Seal between the screw cap and the filler neck of a drone's pesticide tank.

- Neck: a flat plastic land from 70 to 81 mm in diameter. Just inside it sits a loose strainer basket, whose 69.4 mm rim lies 0.4 mm below the land.
- Cap: a flat roof inside a recess 85.6 mm in diameter and 4 mm high, above an M85 x 4 thread. The breather in the cap's centre must stay open.
- The cap is screwed down by hand, many times a day. The seal must stay in the cap when the cap is off, yet be replaceable in the field.
- It must hold liquid when the tank tilts or sloshes; there is no pressure beyond that.
- Pesticide concentrates, including those in aromatic solvents.
- One for each aircraft, 200 a year, plus spares.

Aromatic solvents decide the material: they swell EPDM and nitrile, so I use FKM. A flat ring is enough for a hand-tightened cap with no pressure behind it, and it can be die-cut from sheet with a cheap steel-rule tool.

The outside is 85.7 mm, 0.1 mm over the recess. Die-cutting holds rubber only to a few tenths, so some rings will grip there and some will lie loose. The crests of the cap's thread, 80.7 mm across, keep either kind in the cap without adhesive, and it can be pulled out by hand. Being thin rubber, it flexes past the cap's thread on the way in.

The bore is 68 mm. That covers the whole land and reaches 0.7 mm over the basket's rim all round, which keeps the basket from jumping out of its seat. The breather stays clear.

At 2 mm thick, a squeeze of a fifth would take up 0.4 mm of unevenness between the two plastic faces, but hand force on the cap can't reach it. Over the land's 1300 mm², FKM of 70 Shore A (about 5.5 MPa) needs at least 1.4 kN for that. With a friction of 0.2 in the thread and again under the ring, both at a radius of about 40 mm, this takes some 23 N m, and a hand gives a cap of this size about 8 N m. That leaves a squeeze of about 0.1 mm at best, which faces uneven by as much would use up, so as drawn the seal can leak when the tank tilts. The cap's roof must get a round rib, 1 mm wide and 0.5 mm high, on a diameter of 75 mm, over the middle of the land. The hand's 500 N or so then bear on 240 mm² instead of 1300 mm², with about 2 MPa. Even if this load spreads at 45 degrees through the rubber, the rib sinks in by some 0.2 mm. The land and the rib must still be flat to 0.1 mm between them, which leaves about half of that squeeze at the lowest spot.

The part in CadQuery (millimetres):

```python
"""Cap gasket."""

import cadquery as cq

NECK_D = 85
NECK_BORE = 66
GASKET_T, GASKET_D = 2, (NECK_BORE + 2, NECK_D + 0.7)


def washer(bore, outside, thick):
    return cq.Workplane("XY").circle(outside / 2).circle(bore / 2).extrude(thick)


result = washer(*GASKET_D, GASKET_T)
```
